Two ball bearings of a drone motor are clamped on one shaft; this piece keeps their inner rings apart.
- Datum: the lower bearing's upper face, on the shaft's axis.
- The next bearing starts 11 mm above it.
- The shaft is 12 mm; it is pushed in last, from above, through the upper bearing.
- Each inner ring is 17.1 mm outside; nothing may touch the outer rings or seals.
- The housing round the gap has a fixed 25 mm bore from 0 to 9.1 mm.
- A screw clamps the stack with about 4 kN.
- It turns with the shaft at up to 4,400 rpm.
- Damp air; 1,500 a year.

Before the shaft arrives, nothing holds this piece on the axis, and a spacer that has slipped sideways would stop the shaft. A collar round its middle solves that: 24.2 mm across, it lies 0.4 mm inside the 25 mm housing, close enough to keep the bore in line and clear of it once running. The collar is only 1.5 mm thick and sits well away from both bearings.

The body is 16 mm outside, so it presses on the 17.1 mm inner rings alone. The 12.2 mm bore slips over the shaft, with 0.5 mm chamfers at both ends to guide it in. Clamping puts 4,000 N on 49 mm² of end face, or 81 MPa, which stainless 303 bears.

It is turned from bar. The 11 mm length matters most, as both ends must be square to the bore. The shape is symmetrical, so it can go in either way up.

The model, in build123d:

```python
"""Bearing spacer."""

from build123d import *

LEAD_IN = 0.3  # chamfer on the outer edge of both ends
BEARING_ID = 12
BEARING_W = 8
LOW_BEARING_H, TOP_BEARING_H = 4, 23
SHOULDER_D = 25
SPACER_D = 16
COLLAR_D, COLLAR_T, SPACER_LEAD_IN = SHOULDER_D - 0.8, 1.5, 0.5  # the collar keeps the spacer on the axis until the shaft comes


def half_section(points):
    """The face that a round piece is revolved from, as (radius, z)."""
    with BuildSketch(Plane.XZ) as section:
        Polygon(*points, align=None)
    return section.sketch


SPACER_L = TOP_BEARING_H - LOW_BEARING_H - BEARING_W
SPACER_BORE_R = BEARING_ID / 2 + 0.1


def spacer_outside():
    half = [(SPACER_D / 2 - LEAD_IN, 0), (SPACER_D / 2, LEAD_IN), (SPACER_D / 2, (SPACER_L - COLLAR_T) / 2), (COLLAR_D / 2, (SPACER_L - COLLAR_T) / 2)]
    return half + [(r, SPACER_L - z) for r, z in half[::-1]]


bore, edge = SPACER_BORE_R, SPACER_LEAD_IN
with BuildPart() as spacer:
    revolve(half_section([(bore, edge), (bore + edge, 0), *spacer_outside(), (bore + edge, SPACER_L), (bore, SPACER_L - edge)]), Axis.Z)

result = spacer.part
```
